- The fixed, sealed end of a water joint; the same part serves at two places on a water cannon.
- Datum: its mounting face; "in" means into the flange.
- Behind: a stainless weld elbow, 88.9 × 3 mm.
- In front: a gear case with a 95 mm centring bore, or a deck plate with a 96 mm hole. In the gear case the nose has an 80 mm shoulder, which turns 3.4 mm in front of the face; the spigot must end short of it.
- A nose of 75.6 mm enters, ending 8 mm in. Its 71 × 3 mm O-ring lies 1 to 5 mm in and seals on a 76 mm bore; the nose may turn. The waterway through it is 65 mm.
- Four M8 screws arrive at (±68, ±40) mm and reach 12 to 13 mm in.
- Loads: 10 bar, pushing 4.5 kN apart, and a jet moment of up to 480 N·m.
- Wet, outdoors.
- 240 a year.

Sealing and centring must share one axis, and a weld sits close behind them. So the flange is turned from a slice of solid 304 bar, 180 mm across, with face, 94.96 mm spigot and 76 mm seal bore cut in one chucking.

The seal bore runs to 9 mm deep, 1 mm past the nose, which never touches bottom. A chamfer leads the O-ring in. Behind it the 65 mm waterway opens out to the elbow's bore.

The plate is 176 mm across and 12 mm thick, which gives the M8 threads 1.5 diameters. In the worst direction a screw takes 480 / 4 × √(1/0.04² + 1/0.068²) = 3.5 kN from the jet and 1.1 kN from the water.

A neck reaches 6 mm behind the plate and thins to the elbow's 3 mm. Equal walls weld with little heat, and the joint stays off the plate, so the finished fits are disturbed less.

The model, in build123d:

```python
"""Swivel flange. A neck as thin as the elbow keeps the weld off the plate."""

from build123d import *

LEAD_IN = 0.5  # chamfer at seats and shaft ends
SLIP = 0.04  # off a shaft that slides into its hole
PIPE_D = 88.9
PIPE_WALL = 3
CASE_R = 89
FLANGE_T = 12
FLANGE_NECK = 6
FLANGE_L = FLANGE_T + FLANGE_NECK
CASE_SCREWS = [(x, y) for x in (-68, 68) for y in (-40, 40)]
SPIGOT_D = 95
SPIGOT_H = 3
SEAL_D = 76
WATER_D = 65


def half_section(*corners):
    """The sketch of a turned shape. A corner is (radius, z), or (radius, z, chamfer)."""
    points = []
    for k, corner in enumerate(corners):
        here, neighbours = Vector(corner[:2]), (corners[k - 1], corners[(k + 1) % len(corners)])
        points += [here + (Vector(other[:2]) - here).normalized() * corner[2] for other in neighbours] if corner[2:] else [here]
    with BuildSketch(Plane.XZ) as section:
        Polygon(*points, align=None)
    return section.sketch


def top(z):
    return Plane.XY.offset(z)


def holes(face, places, d, depth, sink=0, counter=None):
    """Holes into a face of the piece being built, with a 90 degree sink of that diameter or a counterbore (diameter, depth)."""
    mouth = [(counter[0] / 2, 0), (counter[0] / 2, -counter[1]), (d / 2, -counter[1])] if counter else [(sink / 2, 0), (d / 2, (d - sink) / 2)] if sink else [(d / 2, 0)]
    with BuildPart(mode=Mode.PRIVATE) as drill:
        revolve(half_section((0, 0), *mouth, (d / 2, -depth), (0, -depth)), Axis.Z)
    with Locations(*[face.location * Pos(*place) for place in places]):
        add(drill.part, mode=Mode.SUBTRACT)


def sealing_socket():
    """The corners of the spigot that centres a gear case, and of the bore that takes a nose."""
    return [((SPIGOT_D - SLIP) / 2, 0), ((SPIGOT_D - SLIP) / 2, SPIGOT_H, LEAD_IN), (SEAL_D / 2, SPIGOT_H, 1), (SEAL_D / 2, -9), (WATER_D / 2, -9)]


with BuildPart() as flange:
    revolve(half_section((WATER_D / 2, -11), (PIPE_D / 2 - PIPE_WALL, -FLANGE_T - 2), (PIPE_D / 2 - PIPE_WALL, -FLANGE_L), (PIPE_D / 2, -FLANGE_L), (PIPE_D / 2, -FLANGE_T - 2), (PIPE_D / 2 + 2, -FLANGE_T),
                         (CASE_R - 1, -FLANGE_T, 1), (CASE_R - 1, 0), *sealing_socket()), Axis.Z)
    holes(top(0), CASE_SCREWS, 8, FLANGE_T)

result = flange.part
```
